Tissue crumbs must not reach the valves below a processing chamber, so its drain needs a strainer that staff lift out by hand and wash; 400 a year. The drain opening is an oblong with round ends, 30 × 20 mm, through a 2.7 mm floor; beneath it a flat surface surrounds a central 16 mm mouth, which narrows to a 6 mm bore. Measured up from that surface, a basket stands at 21.7 mm. Formalin, ethanol, xylene and 60 °C wax pass both ways.

The strainer simply lies in the opening, so it needs no fastener that could trap wax. I cut it from 0.76 mm 316 stainless, which stands all four fluids, as an oblong of 29.4 × 19.4 mm. That leaves 0.3 mm all round, and the plate stays below the floor.

Twenty 2 mm holes stop larger crumbs. Sixteen of them lie wholly over the 16 mm mouth and give 50 mm², against 28 mm² in the 6 mm bore, so a clean sieve does not throttle the drain.

A tab 9 mm wide is bent up from one straight edge, with a 1 mm relief on each side of the bend. It is 18 mm high, easy to pinch, and ends 3.7 mm under the basket.

The piece weighs only about 3.5 g and nothing holds it down. Whether the incoming flow lifts it must be tested.

The model, in CadQuery:

```python
"""Sieve. Lies in the sump, and lifts out by its tab."""

import math

import cadquery as cq

THIN = 0.76
SUMP = 30, 20
Y = cq.Vector(0, 1, 0)
Z = cq.Vector(0, 0, 1)


def flange(start, end, inward, up, height, t):
    """A square bend of inside radius t on the outer corner line start-end, and its leg. The sheet ends 2 t inward of that line."""
    plane = cq.Plane(origin=start, xDir=inward, normal=inward.cross(up))
    run = cq.Vector(end) - cq.Vector(start)
    s = math.sqrt(0.5)
    return (
        cq.Workplane(plane)
        .moveTo(2 * t, 0)
        .threePointArc((2 * t * (1 - s), 2 * t * (1 - s)), (0, 2 * t))
        .lineTo(0, height)
        .lineTo(t, height)
        .lineTo(t, 2 * t)
        .threePointArc((t * (2 - s), t * (2 - s)), (2 * t, t))
        .close()
        .extrude(run.dot(plane.zDir))
    )


edge = SUMP[1] / 2 - 0.3
sieve = (
    cq.Workplane("XY")
    .slot2D(*[size - 0.6 for size in SUMP])
    .center(0, -1.2)
    .rarray(3.2, 3.2, 5, 4)
    .circle(1)
    .extrude(THIN)
)
notch = cq.Workplane("XY", origin=(0, edge - 2 * THIN, 0)).box(
    11, 2 * THIN, THIN, centered=(True, False, False)
)
sieve = sieve.cut(notch).union(
    flange((-4.5, edge, 0), (4.5, edge, 0), -Y, Z, 18, THIN)
)

result = sieve
```
